- Ties the two side tubes of a calf frame together under the leg and carries the plastic calf support.
- Side tubes: 20 mm across, parallel, 120 mm to each side of the middle. The bow is welded to them.
- The support's underside is a cylinder of 120 mm radius. Its axis lies 59.6 mm above the plane of the tubes' axes.
- One M6 bolt holds the support at its lowest point, with a hand nut below.
- Load: 80 N from the calf, downward at the middle.
- Disinfectant and skin nearby, so no sharp edges.
- 1,500 pieces a year.

Between the support's curve and the tubes there are 134 − 120 − 10 = 4 mm. A 4 mm strip rolled to an inner radius of 120 mm fills exactly that: it backs the support over its whole width and touches both tubes from the inside.

The strip is 25 mm wide. Taken as a straight beam over the 222 mm between the welds, 80 N bends it with 4.4 N m. Beside the bolt hole 18.4 mm of width remain, which gives 92 MPa with the edges rounded, well inside S355.

The arc spans 65° to each side. The tubes touch at 63.6°, so about 3 mm of strip runs on past each contact for the weld. The 6.6 mm hole in the middle gives the M6 bolt some play. The bow is chromed with the frame.

A hand that turns the nut below can meet the edges of the strip. Left square, they would miss the need for no sharp edges, so all of them, the hole's rims too, are rounded to 0.5 mm before the bow is welded and chromed.

The part in CadQuery (millimetres):

```python
"""Bow."""

import math
import cadquery as cq

SIDE = 120  # centre line to side tubes
TUBE_D = 20
PAD_R = 120
BOW_W, BOW_T, BOW_ANGLE, BOW_HOLE = 25, 4, 65, 6.6
BOW_EDGE = 0.5  # rounding of all edges, for the hand that turns the nut
PAD_Z = math.sqrt((PAD_R + BOW_T + TUBE_D / 2) ** 2 - SIDE**2)  # centre of the supports' curve over the tubes


def sin(a):
    return math.sin(math.radians(a))


def cos(a):
    return math.cos(math.radians(a))


def band(inner, outer, start, end):
    """A strip of the supports' curve; angles count from straight down."""
    on = lambda r, a: (r * sin(a), PAD_Z - r * cos(a))
    return (
        cq.Workplane("YZ")
        .moveTo(*on(outer, start))
        .threePointArc(on(outer, (start + end) / 2), on(outer, end))
        .lineTo(*on(inner, end))
        .threePointArc(on(inner, (start + end) / 2), on(inner, start))
        .close()
    )


width = BOW_W
t = BOW_T

hole = cq.Workplane("XY").circle(BOW_HOLE / 2).extrude(-PAD_R)

result = (
    band(PAD_R, PAD_R + t, -BOW_ANGLE, BOW_ANGLE)
    .extrude(width / 2, both=True)
    .cut(hole)
    .edges("not |Z")  # only the seam in the hole's wall runs along z
    .fillet(BOW_EDGE)
)
```
